Between a robot's shoulder and its elbow sit two drives, one above the other. This part joins them at the front and below; a separate holder joins them at the back and above. We need 2,000 a year.

Datum: the shoulder's roll axis (y, back) at the middle of its drive; x sideways, z up, arm hanging.

Upper drive: front face at y = -15, M2 threads at x = ±10.25, z = -8.3 and -32.75. A 20 mm output disc turns on the axis from y = -15.5 forward. A pad 13 mm wide stands 2.5 mm proud from z = -11 to -31.

Lower drive: axis vertical through x = y = 0, case up to 26.4 mm wide, y = -10 to 23. Underside at z = -65, M2 threads at x = ±11, y = 6 and 19. A 12 mm boss runs down its axis to a 20 mm disc whose top is at z = -69. The holder above it is 27.2 mm wide.

Worst load: 15.2 N sideways at the hand, z = -224.

The load at the hand puts 15.2 x (224 - 65) = 2.4 N·m on the lower drive's underside. If only the holder above gripped that drive, it would bear all of this in bending. So this part takes hold from below and, with the holder and both cases, makes a closed box.

It is a channel of 1.5 mm aluminium 5052-H32, laser cut and folded. The front wall screws to the upper drive and is opened for its disc and pad. The cheeks are 28 mm apart inside, which clears the 27.2 mm holder by 0.4 mm a side. They widen to y = 27 at the bottom to cover the lower drive.

There each cheek turns in as a 37 mm long flange with two screws. The screw rows are 22 mm apart, so each side carries at most 2,400 / 22 = 109 N. The flanges stop 7.5 mm from the axis, clear of the boss. Flange and screw heads end at z = -68.2, 0.8 mm above the turning disc. Slots lighten web and cheeks.

The eight screw holes are not laser cut with the rest. Their edges lie 0.4 mm from the bend in the flanges and 1.15 mm from it in the front wall, and folding would pull them oval. They are drilled to 2.2 mm after folding.

The part in CadQuery (millimetres):

```python
"""Upper arm. A channel from the roll servo to the twist servo. Its cheeks turn in at the twist servo's underside, and are screwed to it there"""

from math import sqrt
import cadquery as cq

BOTH = (-1, 1)
T = 1.5
R = T
PLAY = 0.1
M2_CLEAR = 2.2
HORN_R = 10
FORK = 19.5
HORN_ROOM = HORN_R + 0.4
MAIN_H = 15
MAIN_ROWS = (8.3, 32.75)
MAIN_HOLE_Y = 10.25
MAIN_HOLES = [(x, s * MAIN_HOLE_Y) for x in MAIN_ROWS for s in BOTH]
PAD_W = 6.5
PAD_WINDOW = 33.5
SMALL_H = 11.5
SMALL_ROWS, SMALL_HOLE_Y, SMALL_BOSS = (6, 19), 11, 6
SMALL_BAY = SMALL_H + PLAY
BLOCK_FROM = 5.5
UPPER_ARM, UPPER_W, ELBOW_RISE = 91, 15.5, 18
TWIST_Z = ELBOW_RISE + FORK - UPPER_ARM


def mirrored(points):
    """The whole outline from its half at positive u."""
    return [*points, *[(-u, v) for u, v in reversed(points) if u]]


def fold(plane, hinge, length):
    """A quarter bend about the point `hinge`, from the plane's -v side to its +u side, extruded along the plane's normal."""
    inner, outer = R, R + T
    return (
        cq.Workplane(plane, origin=hinge)
        .moveTo(0, -outer)
        .threePointArc((outer / sqrt(2), -outer / sqrt(2)), (outer, 0))
        .lineTo(inner, 0)
        .threePointArc((inner / sqrt(2), -inner / sqrt(2)), (0, -inner))
        .close()
        .extrude(length)
    )


flat, root, top, end = UPPER_W - T - R, R - MAIN_H, -BLOCK_FROM, -57.5
seat, front, back, edge = TWIST_Z - SMALL_BAY, -10, 27, SMALL_BOSS + 1.5

# Room for the main servo's raised pad
window = (
    cq.Workplane("XZ", origin=(0, -MAIN_H, 0))
    .center(0, -PAD_WINDOW / 2)
    .rect(2 * (PAD_W + 0.5), PAD_WINDOW)
    .extrude(T)
    .edges("|Y")
    .fillet(0.8)
)

# Plate on the main servo, with room for its horn and its four case screws
plate = (
    cq.Workplane("XZ", origin=(0, -MAIN_H, 0))
    .polyline(mirrored([(7, end + 2.5), (9.5, end), (flat, end), (flat, top)]))
    .close()
    .extrude(T)
    .pushPoints([(0, 0)])
    .circle(HORN_ROOM)
    .cutBlind(T)
    .pushPoints([(y, -x) for x, y in MAIN_HOLES])
    .circle(M2_CLEAR / 2)
    .cutBlind(T)
    .pushPoints([(0, -44.3)])
    .slot2D(14 + 6, 6)
    .cutBlind(T)
    .cut(window)
)

# Cheek at positive x
cheek = (
    cq.Workplane("YZ", origin=(UPPER_W - T, 0, 0))
    .polyline([(root, top), (8, top), (17, -17.5), (17, -44), (back, -58), (back, seat + R), (front, seat + R), (root, end - 1.5)])
    .close()
    .extrude(T)
)
for y, z, radius in [(8, top, 4), (17, -17.5, 1), (17, -44, 3), (back, -58, 3)]:
    corner = cq.selectors.NearestToPointSelector((UPPER_W - T / 2, y, z))
    cheek = cheek.edges(corner).fillet(radius)
cheek = cheek.cut(
    cq.Workplane("YZ", origin=(UPPER_W - T, 0, -38.3)).slot2D(10 + 8.5, 8.5).extrude(T)
)

# Lip under the twist servo
lip = (
    cq.Workplane("XY", origin=(edge, front, seat - T))
    .box(flat - edge, back - front, T, centered=False)
    .edges("|Z and <X")
    .fillet(2)
    .faces(">Z")
    .workplane(origin=(0, 0, 0))
    .pushPoints([(SMALL_HOLE_Y, y) for y in SMALL_ROWS])
    .hole(M2_CLEAR)
)

side = (
    cheek
    .union(fold("XY", (flat, root, end), top - end))
    .union(fold("XZ", (flat, back, seat + R), back - front))
    .union(lip)
)

result = plate.union(side).union(side.mirror("YZ"))
```
